The stiff board under a tilt table's upholstery carries the patient from buttocks to head. Lengths run from the lower end of two steel rails toward the head.

- Rails: 30 wide, centred 155 either side of the middle, 912 long. M6 screws come up through them at 92, 472 and 732.
- The board carries 1,500 N, also when someone sits up to 198 beyond the rails' lower end. It has to support the body from about -270 to 980, over a width of at least 600.
- Foam, 35 thick, is glued on top.
- Harness bolts, M6, come from above on each side. At 208 from the middle: -15, 65, 105, 185 and 225. At 234: 16 and 136.
- Side covers lie 26 below the board's underside.
- The upholstery is replaced during the table's life.
- 150 a year.

Sitting beyond the rails is the worst case: 1,500 × 198 gives 297 N m. Over a width of 622, 18 mm plywood sees about 9 MPa, which it carries easily. Plywood also takes glue and the cover's staples, so new upholstery is simple to fit. Steel sheet would need ribs and trim strips.

The outline is 622 wide and 1,256 long, tapered at both ends, with generous corner radii that the cover can stretch over.

That same load pries at the first two rail screws with 297 / 0.092 = 3.2 kN. Their tee nuts therefore sit on top, where the pull draws the flanges into the wood. Each has an 8 mm hole with a recess of 20 x 1.5, so nothing presses into the foam.

The harness bolts pull upward, so their 14 tee nuts go in from below. Plain 8 mm holes do for these, as there is room underneath.

One router program on a vacuum table cuts outline, holes and recesses from above.

The part in CadQuery (millimetres):

```python
"""Pad board. The rails' lower end is at y = 648, and y runs toward the head; z = 0 is the board's underside."""

import math
import cadquery as cq

CUFF_REACH = 120
BACK_X = 155
BOARD_T = 18
PAD_HALF = [(70, 374, 150), (311, 452, 40), (311, 1350, 600), (245, 1630, 130)]
BOARD_SCREW_U = (740, 1120, 1380)
ANCHOR_AT = (208, 733)
ANCHOR_TURN = -40
ANCHOR_PITCH = 40
SIDES = (1, -1)


def turned(point, angle):
    c, s = math.cos(math.radians(angle)), math.sin(math.radians(angle))
    return point[0] * c - point[1] * s, point[0] * s + point[1] * c


def plus(a, b):
    return a[0] + b[0], a[1] + b[1]


def both_halves(half):
    """A symmetric path from its right half."""
    return [(-p[0], *p[1:]) for p in reversed(half)] + list(half)


def plate(corners, thickness):
    """A plate whose outline runs through (x, y, corner radius), anticlockwise."""
    body = cq.Workplane("XY").polyline([c[:2] for c in corners]).close().extrude(thickness)
    for x, y, radius in corners:
        body = body.edges(cq.selectors.NearestToPointSelector((x, y, thickness / 2))).fillet(radius)
    return body


BOARD_SCREWS = [(side * BACK_X, u) for side in SIDES for u in BOARD_SCREW_U]
LOWER_ANCHOR = plus(plus(ANCHOR_AT, (0, ANCHOR_PITCH / 2 - CUFF_REACH)), turned((0, ANCHOR_PITCH / 2), ANCHOR_TURN))  # the harness can be bolted on in two places, CUFF_REACH apart, which share one hole a side
ANCHORS = [(side * x, u, side * turn) for side in SIDES for x, u, turn in ((*LOWER_ANCHOR, ANCHOR_TURN), (*ANCHOR_AT, 0))]
ANCHOR_SCREWS = [plus((x, u), turned((0, k * ANCHOR_PITCH / 2), turn)) for x, u, turn in ANCHORS for k in SIDES]
TALL_ANCHORS = [(x, u + CUFF_REACH) for x, u in ANCHOR_SCREWS if all(math.dist((x, u + CUFF_REACH), spot) > 1 for spot in ANCHOR_SCREWS)]
ANCHOR_POSTS = ANCHOR_SCREWS + TALL_ANCHORS
TEE_NUT = (8, 20, 1.5)  # its hole, and the seat of its flange


def make_pad_board():
    return (
        plate(both_halves(PAD_HALF), BOARD_T)
        .faces(">Z")
        .workplane(origin=(0, 0, 0))
        .pushPoints(BOARD_SCREWS)
        .cboreHole(*TEE_NUT)
        .pushPoints(ANCHOR_POSTS)
        .hole(TEE_NUT[0])
    )


result = make_pad_board()
```
